Two of these, set leg to leg, close the magnetic circuit of a 40 kHz transformer. Zero is the first leg's axis at the yoke's inner face.

The first leg enters a cup 49 mm tall, the second, 46 mm away, a winding tube 48 mm tall. Both have round bores that narrow to about 17.5 mm. Under the cup the lower yoke lies between two keys 17.5 mm apart.

A clamp bar 10 mm wide crosses each yoke's outer face midway between the legs, pulled by a rod on each side. It must not slide along the yoke. Under the lower yoke an earth strip, 7 mm wide and 0.5 mm thick, lies between bar and core.

The primary has 27 turns and sees a square wave of at most ±171 V. Ringing at an unlit start adds an estimated 45% to the flux for a few cycles; stay under 0.3 T even then. Dry indoor air, -10 to 40 °C. With two transformers in each supply, we need 8,000 halves a year.

At 40 kHz a steel core would lose too much to eddy currents, so this is MnZn ferrite, pressed along the legs and fired. The leg ends are then ground, because any gap between the halves raises the magnetising current.

Round legs of 17 mm fill the round bores, with about 0.25 mm all round at the narrow end. A square leg with the same clearance would have only about 145 mm² instead of 227 mm². Each leg is 25 mm long, so a pair leaves 50 mm between yokes and clears the 49 mm cup by 1 mm. The 17 mm wide yoke has 0.25 mm to each key.

A notch 10.4 mm wide and 1.5 mm deep stops the clamp bar from sliding. Over the earth strip the bar still enters it by 1 mm. The yoke is 14 mm high, which leaves 17 x 12.5 = 212 mm² at the notch, the weakest section. The flux there is 171/(4 x 40,000 x 27 x 0.000212) = 0.19 T, or 0.27 T with ringing.

The part in OpenSCAD (millimetres):

```openscad
// Core half.

$fn = 96;

LEG_D = 17;
LEG_PITCH = 46;
LEG_H = 25;
YOKE_H = 14;
NOTCH_W = 10.4;
NOTCH_H = 1.5;
eps = 0.01;

module yoke() {
    translate([0, 0, -YOKE_H])
        linear_extrude(YOKE_H)
            hull()
                for (y = [0, LEG_PITCH])
                    translate([0, y]) circle(d = LEG_D);
}

// Each leg runs down through the yoke
module legs() {
    for (y = [0, LEG_PITCH])
        translate([0, y, -YOKE_H])
            cylinder(d = LEG_D, h = YOKE_H + LEG_H);
}

module notch() {
    translate([-LEG_D / 2 - eps, LEG_PITCH / 2 - NOTCH_W / 2, -YOKE_H - eps])
        cube([LEG_D + 2 * eps, NOTCH_W, NOTCH_H + eps]);
}

difference() {
    union() {
        yoke();
        legs();
    }
    notch();
}
```
